A robot's gripper is built on an upright plate that must be driven by the wrist's last servo. Connect the two.

Take the servo horn's face as z = 0, with its axis as origin.

1. Horn: 20 mm across, four M3 threads on a 14 mm circle. Its centre screw, head 5.6 mm, must stay reachable.
2. Gripper plate: parallel to the axis, 1.9 mm thick, its back at 18 mm from the axis and its front at 19.9 mm. It has two 3.2 mm holes at x = ±19.7, z = 6.5, and its lower edge is at z = 3.6. The front is free for mounting.
3. Gripper and load weigh on the joint with up to 0.18 N m, in any direction as the wrist rolls.
4. The gripper is taken off for repair without touching the horn.

2,000 are needed each year, for use indoors.

Horn and gripper plate stand at right angles, so an angle bracket joins them: 1.9 mm 5052-H32, cut by laser, with two tabs bent up at the front.

The tabs lie against the plate's front, with their inner faces at 19.9 mm. They are 12 mm wide and 11 mm high. Load that tips the gripper forward bends both: 180 / (2 x 12 x 1.9² / 6) = 12.5 MPa. With the tabs nearly 40 mm apart, sideways load becomes 180 / 39.4 = 4.6 N up and down at each.

The 3.2 mm holes are 6.5 mm up, clear of the bend's 3.8 mm, so the screw heads sit flat. Two screws and nuts release the gripper, and the bracket stays on its horn.

The base has the horn's four holes and a 6.4 mm hole for the centre screw. It tapers from 51.4 mm at the tabs to a narrow end behind the horn, where little load is left.

The part in build123d (millimetres):

```python
"""Claw bracket."""

from math import cos, radians, sin
from build123d import *

T = 1.9
BEND_R = T
BEND = BEND_R + T
M3_CLEAR = 3.2
SERVO_H = 42.9
EAR_T = 2.5
EAR_HEIGHT = 26.8
SERVO_BOTTOM = -EAR_HEIGHT - EAR_T
SPLINE_TOP = SERVO_BOTTOM + SERVO_H
HORN_WEB = 2
HORN_PCD = 14
HORN_TOP = SPLINE_TOP + HORN_WEB  # every horn seats on the end of its spline
HORN_EYE = 6.4  # room for the centre screw's head
WASHER_T = 0.5
CLAW_FACE = 25
CLAW_HORN_Z = CLAW_FACE - T
CLAW_POST = 10
CLAW_PLATE_Z = CLAW_HORN_Z - HORN_TOP + WASHER_T + CLAW_POST  # the plate's back
TAB_X, TAB_W, TAB_L, TAB_SCREW = 19.7, 12, 11, 6.5  # screw set clear of the bend


def outline(*corners):
    """A polygon through corners (x, y) or (x, y, radius)."""
    points = [c[:2] for c in corners]
    if sum(a[0] * b[1] - a[1] * b[0] for a, b in zip(points, points[1:] + points[:1])) < 0:
        points.reverse()
    with BuildSketch() as sketch:
        Polygon(*points, align=None)
        for x, y, radius in (c for c in corners if len(c) == 3):
            fillet(sketch.vertices().sort_by_distance((x, y, 0))[0], radius)
    return sketch.sketch


def polar(radius, angle, about=(0, 0)):
    return about[0] + radius * cos(radians(angle)), about[1] + radius * sin(radians(angle))


def bend(x_span, y, z, up):
    """A right-angle bend along x on the side of -y: outer faces at y and z, its leg going up (1) or down (-1)."""
    with BuildPart() as corner:
        with BuildSketch(Plane.YZ.offset(x_span[0])):
            with Locations((y + BEND, z + up * BEND)):
                Circle(BEND)
                Circle(BEND_R, mode=Mode.SUBTRACT)
                Rectangle(BEND, BEND, align=(Align.MAX, Align.MAX if up > 0 else Align.MIN), mode=Mode.INTERSECT)
        extrude(amount=x_span[1] - x_span[0])
    return corner.part


HORN_HOLES = [polar(HORN_PCD / 2, 90 * k) for k in range(4)]


def horn_pattern(hole=M3_CLEAR, eye=HORN_EYE):
    """Four holes on a circle of 14 and the centre hole, for a 25T disc horn."""
    with BuildSketch() as sketch:
        Circle(eye / 2)
        with Locations(*HORN_HOLES):
            Circle(hole / 2)
    return sketch.sketch


face = CLAW_PLATE_Z + 2 * T
root, inner, outer = BEND - face, TAB_X - TAB_W / 2, TAB_X + TAB_W / 2
with BuildPart() as bracket:
    with BuildSketch():
        add(outline((-outer, root), (outer, root), (outer, -9, 3), (8, 11.5, 6), (-8, 11.5, 6), (-outer, -9, 3)))  # the base's outline
        add(horn_pattern(), mode=Mode.SUBTRACT)
    extrude(amount=T)
    with BuildSketch(Plane.XZ.offset(face - T)):
        add(outline((inner, BEND), (outer, BEND), (outer, TAB_L, 3), (inner, TAB_L, 3)))
        with Locations((TAB_X, TAB_SCREW)):
            Circle(M3_CLEAR / 2, mode=Mode.SUBTRACT)
    extrude(amount=T)
    add(bend((inner, outer), -face, 0, 1))
    mirror(about=Plane.YZ)

result = bracket.part
```
